At the head of a stacker's inner mast, two chain sheaves each turn on an overhung pin, and this part carries one pin. Taking the pin's axis as datum, the head plate's underside is 78 mm above it and runs from 43 mm behind to 147 mm in front. A cross beam butts against the part's inner face, from 52 to 112 mm in front and from 8 to 78 mm up. The pin is 40 mm across where it is held. The chain pulls down with 16 kN in a plane 58 mm outboard of that inner face, and the sheave's nearest face is 33 mm outboard of it. Two are needed per truck, 600 a year.

The pull is overhung, so the part must resist sideways bending as well as hang the load. A plain 30 mm plate of S355 does both and leaves 3 mm to the sheave. Measured from the plate's middle the lever is 43 mm. Along its 166 mm top edge that gives 16,000 x 43 / 24,900 = 28 MPa, before the beam helps.

In side view the plate runs from 42 mm behind the pin to 124 mm in front. It therefore covers the whole end of the cross beam and can be welded to it as well as to the head plate. Below the beam the lower edge slopes up, since no load passes there.

The outline is cut by laser, with rounded lower corners. The bore is then finished to 39.96 mm, so that the pin presses in over the full 30 mm and can't rock.

The part in build123d (millimetres):

```python
"""Sheave hanger. About the sheave's pin."""

from build123d import *

Z = Vector(0, 0, 1)
CUT = Mode.SUBTRACT
SEAT = {8: 7.97, 12: 11.97, 20: 19.97, 40: 39.96, 45: 44.96}  # reamed or bored undersize, for pressed pins
INNER_Y = 782
INNER_TOP = 1893
SHEAVE_Y = 700
SHEAVE_Z = 1815
HANGER_T = 30
SHEAVE_PIN_D = 40


def outline(points, inset=0):
    """A face through (u, v) or (u, v, radius) corners, drawn in by inset."""
    area = sum(a[0] * b[1] - a[1] * b[0] for a, b in zip(points, points[1:] + points[:1]))
    with BuildSketch() as sketch:
        Polygon(*[p[:2] for p in (points if area > 0 else points[::-1])], align=None)
        for u, v, radius in (p for p in points if len(p) > 2):
            fillet(sketch.vertices().sort_by_distance((u, v, 0))[0], radius)
        if inset:
            offset(amount=-inset, kind=Kind.INTERSECTION)
    return sketch.sketch


def holes(diameter, starts, way, depth):
    add([Solid.make_cylinder(diameter / 2, depth, Plane(Vector(p), z_dir=way)) for p in starts], mode=CUT)


top, front = INNER_TOP - SHEAVE_Z, INNER_Y - SHEAVE_Y + 42
with BuildPart() as hanger:
    extrude(outline([(-42, -45, 25), (40, -45, 25), (front, -8, 10), (front, top), (-42, top)]), HANGER_T / 2, both=True)
    holes(SEAT[SHEAVE_PIN_D], [(0, 0, -HANGER_T / 2)], Z, HANGER_T)

result = hanger.part
```
